Needed: 120 a year of the piece that joins a bracket arm to the side of a robot's riser, so that the arm can be taken off.

The riser is a 300 mm square steel column with walls 10 thick. Two gussets stand on this face, 232 apart, and a top plate overhangs 77 above the arm's axis. The arm is a 60 mm square steel tube that meets the face squarely, 5 mm off the column's middle. Tube and piece become one for good.

At the face the arm brings 260 N m, bending downward, from a cable chain and a cleaning station. The fitter works from the arm's side with a hexagon key.

The column can only be reached from outside, so its 10 mm wall takes the threads, and this piece needs clearance holes round the tube. Four M8 at ±46 both ways do it. The upper pair shares 260 / 0.092 = 2.8 kN, or 1.4 kN each, which an M8 in 10 mm of steel holds easily.

At ±46 the screw heads stay 9.5 outside the line of the tube's faces, which leaves room for the weld and the key. With 14 mm beyond the holes' centres the plate becomes 120 square, well inside the gussets.

It is 10 thick. Between tube and screws it bends to 2,800 x 16 / (120 x 10² / 6) = 22 MPa. S235 welds to the tube without trouble. The outline, with 5 mm corners and a 30 mm hole in the middle, is laser cut, and the screw holes are drilled in a jig.

The part in CadQuery (millimetres):

```python
"""Tow pad."""

import cadquery as cq

CLEARANCE = {3: 3.4, 4: 4.5, 5: 5.5, 6: 6.6, 8: 9, 10: 11, 12: 13.5, 16: 17.5}

TOW_PAD = (120, 10)
TOW_TUBE = (60, 4)
TOW_PAD_HOLES = [(u, v) for u in (-46, 46) for v in (-46, 46)]

plate = (
    cq.Workplane("YZ")
    .rect(TOW_PAD[0], TOW_PAD[0])
    .extrude(-TOW_PAD[1])
    .edges("|X")
    .fillet(5)
    .faces(">X")
    .workplane(origin=(0, 0, 0))
    .hole(TOW_TUBE[0] / 2)
    .faces(">X")
    .workplane(origin=(0, 0, 0))
    .pushPoints(TOW_PAD_HOLES)
    .hole(CLEARANCE[8])
)

result = plate
```
